- Guides thin plastic cover tape round a bend between its supply roll and a heat sealer.
- Turns on a stainless shoulder screw, 5 mm in diameter and 40 mm long under a 9 mm head. The screw stands in the end of a fixed 10 mm rod, and that end is the datum.
- The tape is 9.3 mm wide. It comes off a roll 21 mm wide and, over the three places, may run anywhere from 2.5 to 33.5 mm from the datum.
- Tape tension is up to 1.2 N, so the roller carries up to 2.4 N.
- The tape moves in jerks, about twice a second, at up to 240 mm/s. Drag on it should stay low.
- Dry room, no lubricant near the tape.
- Three in each machine, 180 a year.

With no lubricant allowed, the roller has to be its own bearing. Acetal runs dry on stainless steel, and the load is tiny: 2.4 N over 5 × 39.7 mm is about 0.01 MPa.

The outside is 10 mm, the size of the rod behind it, so ground acetal rod can be used as bought and only needs facing and drilling. The bore is 5.1 mm, for 0.1 mm of play on the screw. Bore friction reaches the tape at about half its force, since the bore's radius is half the roller's. At 240 mm/s the roller turns at some 460 rpm, and at 3 g it starts easily with each jerk.

Its length is 39.7 mm, which leaves 0.3 mm of end play under the screw's head and covers the tape's whole wander. The bore is nearly eight diameters long, so it is drilled half from each end to keep it true.

The part in build123d (millimetres):

```python
"""Idler roller, the same in all three places."""

import functools
from build123d import *

LOW = (Align.CENTER, Align.CENTER, Align.MIN)
GUIDE_D = 10
IDLER_AXLE = (5, 40)
IDLER_PLAY = (0.1, 0.3)


@functools.cache
def make_ring(bore, outside, length):
    with BuildPart() as ring:
        Cylinder(outside / 2, length, align=LOW)
        Hole(bore / 2)
    return ring.part


result = make_ring(IDLER_AXLE[0] + IDLER_PLAY[0], GUIDE_D, IDLER_AXLE[1] - IDLER_PLAY[1])
```
